We need 400 lane rails a year for a conveyor that carries thin metal strips on two round belts, one near each edge. A rail guides one edge. Datum: the plane it stands on, and its mid-length.

- Strips are 250 mm long, 0.2 mm thick and 30 to 90 mm wide. Their underside runs 8 mm up, and they are pushed with up to 4 N, so they must not buckle.
- The belt is a 3 mm cord that the rail must support. It may touch only the outer 6 mm of the strip.
- Rollers of 20 mm diameter turn at ±159 mm, with their axes 5 mm below the plane. Guidance goes on over them to ±172 mm.
- Two slotted bars at ±100 mm take M3 screws from below.
- Lanes are 110 mm apart. A bar passes 18 mm above the plane, and 10 mm wide fingers run down the lane's middle, 6 mm up.
- Arriving strips may be 1 mm off line.

The strip's edge rubs along this rail all day, so it is 304 stainless, milled from flat bar.

The wall's face guides the edge, and a lip at 10.5 mm reaches 1.5 mm over it. A pushed strip can rise only 2.3 mm before the lip stops it from buckling. Beside the wall runs a channel 3.4 mm wide with its floor at 5 mm, which puts the top of the 3 mm cord at 8 mm. The cord lies within 4.9 mm of the wall.

The inner side of the channel ends 6.5 mm from the wall, so the narrowest lane still passes a 10 mm finger. The wall is 4.5 mm thick, and neighbouring lanes don't meet at 90 mm strips.

Beyond ±147 mm everything below 6.5 mm is cut away. That leaves 2 mm to the roller's side and 1.5 mm over its top, while the wall goes on to ±172. The last 16 mm flare open by 1.5 mm beyond the face, so the lip narrows from ±156 and ends at ±164. A 3 mm foot has two M3 threads.

CAD program (OpenSCAD, mm):

```openscad
// Conveyor rail. The belt runs in a channel beside the wall, whose face is y = 0; the wall goes on over the rollers, and its lip reaches over the strip's edge.

$fn = 96;
eps = 0.01;

LEDGE_H = 8;
LANE_RAIL_H = 12;
LANE_WALL = 4.5;
LANE_FOOT = 12.5;
LANE_FOOT_T = 3;
LANE_SCREW = 8.5;
LANE_GROOVE = 2.5;
LANE_FLARE = 1.5;  // at the rail's ends the wall's face opens by so much, over the length below
LANE_FLARE_L = 8;
CROSS_BAR_XS = [-100, 100];
CARRIER_HALF = 172;
BELT_CORD = 3;
ROLLER_D = 20;
ROLLER_X = 159;
BELT_CHANNEL = BELT_CORD + 0.4;
BELT_LIP = [1.6, 1.5];
BELT_BED_HALF = ROLLER_X - ROLLER_D / 2 - 2;
CONVEYOR_LIP = 1.5;

bed = LEDGE_H - BELT_CORD;
groove_top = LEDGE_H + LANE_GROOVE;
near = CONVEYOR_LIP;
far = CONVEYOR_LIP + BELT_CHANNEL;
lip_y = far + BELT_LIP[0];
lip_z = bed + BELT_LIP[1];
flare = LANE_FLARE_L * (1 + CONVEYOR_LIP / LANE_FLARE);
flare_slope = (near + LANE_FLARE) / flare;

// An outline (y, z), extruded along x to half either side of the middle.
module along_x(half) {
    rotate([90, 0, 90])
        linear_extrude(2 * half, center = true)
            children();
}

module section() {
    polygon([
        [-LANE_WALL, 0], [LANE_FOOT, 0], [LANE_FOOT, LANE_FOOT_T], [lip_y, LANE_FOOT_T],
        [lip_y, lip_z], [far, lip_z], [far, bed], [near, bed], [near, lip_z],
        [0, lip_z], [0, groove_top], [near, groove_top], [near, LANE_RAIL_H], [-LANE_WALL, LANE_RAIL_H]
    ]);
}

// The part of the section that goes on over the rollers.
module wall_section() {
    intersection() {
        section();
        translate([-LANE_WALL - 1, lip_z])
            square([LANE_WALL + near + 2, LANE_RAIL_H]);
    }
}

module lead_in() {
    translate([0, 0, -eps])
        linear_extrude(LANE_RAIL_H + 2 * eps)
            polygon([
                [CARRIER_HALF + eps, -LANE_FLARE - eps * flare_slope],
                [CARRIER_HALF + eps, near + eps],
                [CARRIER_HALF - flare - eps / flare_slope, near + eps]
            ]);
}

difference() {
    union() {
        along_x(BELT_BED_HALF) section();
        along_x(CARRIER_HALF) wall_section();
    }

    for (end = [0, 1])
        mirror([end, 0, 0])
            lead_in();

    // Threads right through
    for (x = CROSS_BAR_XS)
        translate([x, LANE_SCREW, -eps])
            cylinder(d = 3, h = LANE_FOOT_T + 2 * eps);
}
```
